- Visible trim round a home robot's shoulders. It covers the open top of the body and leaves room for the turning neck.
- Datum: robot axis, top of the steel deck z = 0, front −y; mm.
- Body, oval, half width × half depth: 162 × 146 at z = −18; 151 × 129 at 20; 140 × 117 at 34; its front half ends at 46. Its rear half stops 0.6 under the collar's lower edge and must pull straight back with the collar in place.
- Deck: M4 nuts at (±104, ±27).
- Neck ring: turns above, underside at z = 53.5, radius 113. Its middle dips through and needs a free radius of 100.
- A bow tie, 28 × 20, is glued on in front at z = 40, its back at y = −126, with two 2.5 pegs at x = ±8.
- Styling wants the lower edge deep in front, near z = −18, and high at the sides, with a raised border in front.
- No fixings in sight. Hands lean on it. 2,000 a year.

A shape that changes all the way round and is seen from every side calls for moulding. ABS gives a surface that takes paint.

The inner face follows the body 0.6 mm off its skin and the outer one 2.8 mm off, so the wall is 2.2 mm. In front the border rises to about 4.5 mm.

The lower edge runs from z = −18 in front to 41 at the sides and stays at 23 or higher behind. That high rear edge lets the body's back half slide out beneath it.

Above, the surface leaves the body at radius 122 and climbs to z = 51.5, 2 mm under the neck ring. The opening has a radius of 101 mm.

Four wells stand on the deck and carry the load of a leaning hand straight into steel. They open upward at radius 107, under the neck ring, which hides the screws once it is fitted.

A flat pad on the front, about 1 mm proud of the outer face, seats the bow tie and gives its pegs more material to sit in. A slide in the mould forms their holes, because they lie across the draw.

The part in CadQuery (millimetres):

```python
"""Collar. Here z counts from the floor: the top of the deck, z = 0 in the brief, is at 542."""

import math
import cadquery as cq

WALL = 3
DRAFT = 1
SHEET = 2
M4_CLEAR = 4.5
BOSS = 6
WELL, WELL_WALL = 9, 2  # sunk bosses for M4 pan heads
DECK_Z = 540
DECK_TOP = DECK_Z + SHEET
TORSO = [(140, 154, 131, 2.3), (152, 158, 133, 2.3), (175, 162, 137, 2.3), (245, 166, 145, 2.35), (340, 169, 150, 2.4), (440, 168, 150, 2.4),
         (490, 165, 149, 2.4), (524, 162, 146, 2.35), (545, 158, 139, 2.3), (562, 151, 129, 2.25), (576, 140, 117, 2.15), (590, 122, 101, 2.1)]
TORSO_TOP = 588
COLLAR_EDGE = [(0, 583), (15, 579), (30, 564), (45, 542), (60, 529), (75, 525), (90, 524)]  # angle from the side and height
COLLAR_BACK = [(0, 583), (15, 582.5), (30, 580), (45, 576), (60, 571.5), (75, 567), (90, 565)]  # the rear shell slides out below it
COLLAR_LIFT = [(0, 4.3), (0.07, 4.6), (0.14, 4.3), (0.23, 3), (0.36, 2.8), (0.56, 2.8), (0.76, 2.8), (0.92, 2.9)]  # share of the way up, and height over the barrel
COLLAR_R, COLLAR_TOP, COLLAR_BORE = 122, 593.5, 101
COLLAR_SCREWS = [(s * 104, t * 27) for s in (1, -1) for t in (1, -1)]
BOW_Z, BOW, BOW_Y, BOW_PEG = 582, (28, 20, 6), -126, 8
X, Y, Z = cq.Vector(1, 0, 0), cq.Vector(0, 1, 0), cq.Vector(0, 0, 1)


def polar(r, angle, z=0):
    return cq.Vector(r * math.cos(math.radians(angle)), r * math.sin(math.radians(angle)), z)


def slope(angle):
    return math.tan(math.radians(angle))


def rod(at, way, d, length, draft=0):
    """A round solid, d across at its start; with draft it widens along its way."""
    if draft:
        return cq.Solid.makeCone(d / 2, d / 2 + length * slope(draft), length, at, way)
    return cq.Solid.makeCylinder(d / 2, length, at, way)


def well_bore(at, way, length):
    """The room for an M4 screw and its driver in a sunk boss whose floor stands on at."""
    return rod(at + way * WALL, way, WELL, length, 0.6).fuse(rod(at - way, way, M4_CLEAR, WALL + 2))


def well_wall(at, way, length):
    return rod(at, way, WELL + 2 * WELL_WALL, length, 0.6)


def tapered(plane, size, radius, length, draft):
    """A rounded block on the plane that widens along its normal."""
    grow = length * slope(draft)
    start = cq.Sketch().rect(size[0], size[1]).vertices().fillet(radius)
    end = cq.Sketch().rect(size[0] + 2 * grow, size[1] + 2 * grow).vertices().fillet(radius + grow)
    return cq.Workplane(plane).placeSketch(start, end.moved(cq.Location(cq.Vector(0, 0, length)))).loft(ruled=True)


def between(rows, x):
    """The row at x, on curves that pass through the given rows and never overshoot them."""
    rates = [[(q - p) / (b[0] - a[0]) for p, q in zip(a, b)] for a, b in zip(rows, rows[1:])]
    slopes = [rates[0], *([2 * p * q / (p + q) if p * q > 0 else 0 for p, q in zip(a, b)] for a, b in zip(rates, rates[1:])), rates[-1]]
    k = min(max(sum(row[0] <= x for row in rows) - 1, 0), len(rows) - 2)
    h = rows[k + 1][0] - rows[k][0]
    t = (x - rows[k][0]) / h
    return [(1 + 2 * t) * (1 - t) ** 2 * a + t * (1 - t) ** 2 * h * p + t * t * (3 - 2 * t) * b + t * t * (t - 1) * h * q
            for a, b, p, q in zip(rows[k], rows[k + 1], slopes[k], slopes[k + 1])][1:]


def shares(points):
    """How far along a run each of its points lies, from 0 to 1."""
    lengths = [0]
    for a, b in zip(points, points[1:]):
        lengths.append(lengths[-1] + (b - a).Length)
    return [length / lengths[-1] for length in lengths]


def ringed(section, count=48, capped=False):
    """A solid whose section changes round the Z axis. section(angle) lists runs of points; each run ends where the next begins."""
    sections = [section(90 + k * 360 / count) for k in range(count)]
    runs = [[cq.Wire.assembleEdges([cq.Edge.makeSpline([s[i][j] for s in sections], periodic=True, parameters=list(range(count + 1)))])
             for j in range(len(run))] for i, run in enumerate(sections[0])]
    faces = []
    for run in runs:
        if len(run) == 2:
            faces.append(cq.Face.makeRuledSurface(run[0].Edges()[0], run[1].Edges()[0]))
        else:
            faces += [face for face in cq.Solid.makeLoft(run).Faces() if face.geomType() != "PLANE"]
    if capped:
        faces += [cq.Face.makeFromWires(runs[0][0]), cq.Face.makeFromWires(runs[-1][-1])]
    return cq.Solid.makeSolid(cq.Shell.makeShell(faces)).fix()


def straight(*points):
    """Straight runs from point to point."""
    return [list(pair) for pair in zip(points, points[1:])]


def torso_row(z, inset):
    a, b, n = between(TORSO, z)
    (a0, b0, _), (a1, b1, _) = between(TORSO, z - 2), between(TORSO, z + 2)
    return a - inset * math.hypot(1, (a1 - a0) / 4), b - inset * math.hypot(1, (b1 - b0) / 4), n


def torso_point(z, angle, inset=0):
    """A point on the barrel, or inset under its skin. Both halves lean in from the side seams for draft."""
    a, b, n = torso_row(z, inset)
    way = polar(1, angle)
    p = way * (abs(way.x / a) ** n + abs(way.y / b) ** n) ** (-1 / n)
    return cq.Vector(p.x * (1 - slope(1.5) * abs(p.y) / a), p.y, z)


def collar_border(angle):
    """The height of the collar's border."""
    rows = COLLAR_BACK if polar(1, angle).y > 0 else COLLAR_EDGE
    return between([(-15, rows[1][1]), *rows, (105, rows[-2][1])], math.degrees(math.asin(abs(polar(1, angle).y))))[0]


def collar_points(angle, share):
    """The collar's section from its border up to the neck: share 0 is its face, 1 its back."""
    out = polar(1, angle)
    low = collar_border(angle)
    high, top = low, TORSO_TOP + 0.5
    for _ in range(20):
        middle = (high + top) / 2
        high, top = (middle, top) if torso_point(middle, angle).dot(out) > COLLAR_R else (high, middle)
    points = []
    for t, lift in COLLAR_LIFT:
        z = low + (high - low) * t
        way = (torso_point(z + 0.5, angle) - torso_point(z - 0.5, angle)).normalized()
        lift = 2.8 + (lift - 2.8) * min((high - low) / 35, 1)
        points.append(torso_point(z, angle) + (out * way.z - Z * way.dot(out)) * (lift + (0.6 - lift) * share))
    foot = points[-1]
    rise = COLLAR_TOP - 2.2 * share - foot.z
    neck = [(1.7, 0.3), (2.7, 0.62), (4.6, 0.9), (8, 1)]
    return points + [polar(math.hypot(foot.x, foot.y) - step, angle, foot.z + rise * t) for step, t in neck]


def collar_curve(angle, share=0):
    """The same section, with its points spaced behind as they are in front."""
    points, front = collar_points(angle, share), collar_points(-angle if polar(1, angle).y > 0 else angle, share)
    rows = [(t, *point.toTuple()) for t, point in zip(shares(points), points)]
    return [cq.Vector(*between(rows, t)) for t in shares(front)]


def collar_section(angle):
    face, back = collar_curve(angle), collar_curve(angle, 1)
    return [face, *straight(face[-1], polar(COLLAR_BORE, angle, face[-1].z), polar(COLLAR_BORE, angle, back[-1].z), back[-1]), back[::-1], [back[0], face[0]]]


BOW_PEGS = [cq.Vector(s * BOW_PEG, BOW_Y, BOW_Z) for s in (1, -1)]
COLLAR_GATE = cq.Vector(0, COLLAR_BORE + 4, COLLAR_TOP + 0.6)  # a boss for the sprue


def collar_body(share):
    """All that lies under the collar's face, or under a depth in its wall."""
    def section(angle):
        curve = collar_curve(angle, share)
        return [[cq.Vector(curve[0].x, curve[0].y, 500), curve[0]], curve]

    return ringed(section, capped=True)


collar = cq.Workplane(obj=ringed(collar_section))
seat = tapered(cq.Plane((0, BOW_Y + 3.7, BOW_Z + 6), xDir=X, normal=-Z), (BOW[0] - 5, 7), 1, 19, 0.6)
collar = collar.union(seat.cut(collar_body(0.5))).union(rod(COLLAR_GATE, -Z, BOSS, 1.5, DRAFT))
for x, y in COLLAR_SCREWS:
    collar = collar.union(well_wall(cq.Vector(x, y, DECK_TOP), Z, COLLAR_TOP - 1 - DECK_TOP))
for x, y in COLLAR_SCREWS:
    collar = collar.cut(well_bore(cq.Vector(x, y, DECK_TOP), Z, 60))
for at in BOW_PEGS:
    collar = collar.cut(rod(at - Y, Y, 2.6, 10))

result = collar
```
